When a robot's turret overruns its swing, it pushes a steel slider along a fixed 34.8 mm rod toward a steel post, and this part must bring some 930 J to rest within about 35 mm, less what friction takes. Measured from the rod's axis, the flat faces of slider and post are 55 mm wide and reach 32 mm up; a steel floor lies 36 mm below the axis, and at most 65 mm of rod is free between the two faces at first contact. It works in coolant mist at 0 to 45 °C, one at each end of the rod, so 1,200 are needed a year.

The energy has to go into a small volume in one blow, and the part may be renewed afterwards. A block of urethane of 95 Shore A does that without the guide and seals of a hydraulic damper.

A tube lets the rod guide it: the 35 mm bore slips over the 34.8 mm rod. The outside is 70 mm, which leaves 1 mm above the floor. With a length of 55 mm the volume is π/4 × (70² − 35²) × 55 = 159 cm³. About 130 cm³ of it lies between the 55 mm wide faces, so 930 J means about 7 J per cm³. I expect it to shorten by roughly half, near 30 mm. It swells as it does so and will press on the floor, so the true crush must be tested.

Both ends are plain and square, so it is simply sawn from cast tube. One end is bonded to the bare steel of the post.

The model, in build123d:

```python
"""Base buffer."""

import math
from types import SimpleNamespace as Sizes
from build123d import *

STOP_FRAME = Sizes(angle=108, r=193, width=55, height=98, floor=30, post=30, axis=66, bore=35, play=0.2, pad=2, corner=56)
BASE_BUFFER = Sizes(d=70, length=55)


def outline(points, plane=Plane.XY):
    """A closed outline through (x, y) or (x, y, corner radius), on a plane."""
    if sum(a[0] * b[1] - b[0] * a[1] for a, b in zip(points, [*points[1:], points[0]])) < 0:
        points = points[::-1]
    face = Face(Wire.make_polygon([(p[0], p[1], 0) for p in points]))
    for x, y, *radius in points:
        if radius and radius[0] > 0:
            face = face.fillet_2d(radius[0], [min(face.vertices(), key=lambda v: math.hypot(v.X - x, v.Y - y))])
    return plane.location * face


def turned(profile, place=Location(), mode=Mode.ADD):
    """Revolves a profile of (radius, z) about the z axis of a place."""
    plane = Plane(place)
    return revolve(outline(profile, Plane(place * Plane.XZ.location)), Axis(plane.origin, plane.z_dir), mode=mode)


def band(inner, outer, low, high):
    return [(inner / 2, low), (outer / 2, low), (outer / 2, high), (inner / 2, high)]


with BuildPart() as buffer:
    turned(band(STOP_FRAME.bore, BASE_BUFFER.d, 0, BASE_BUFFER.length))

result = buffer.part
```
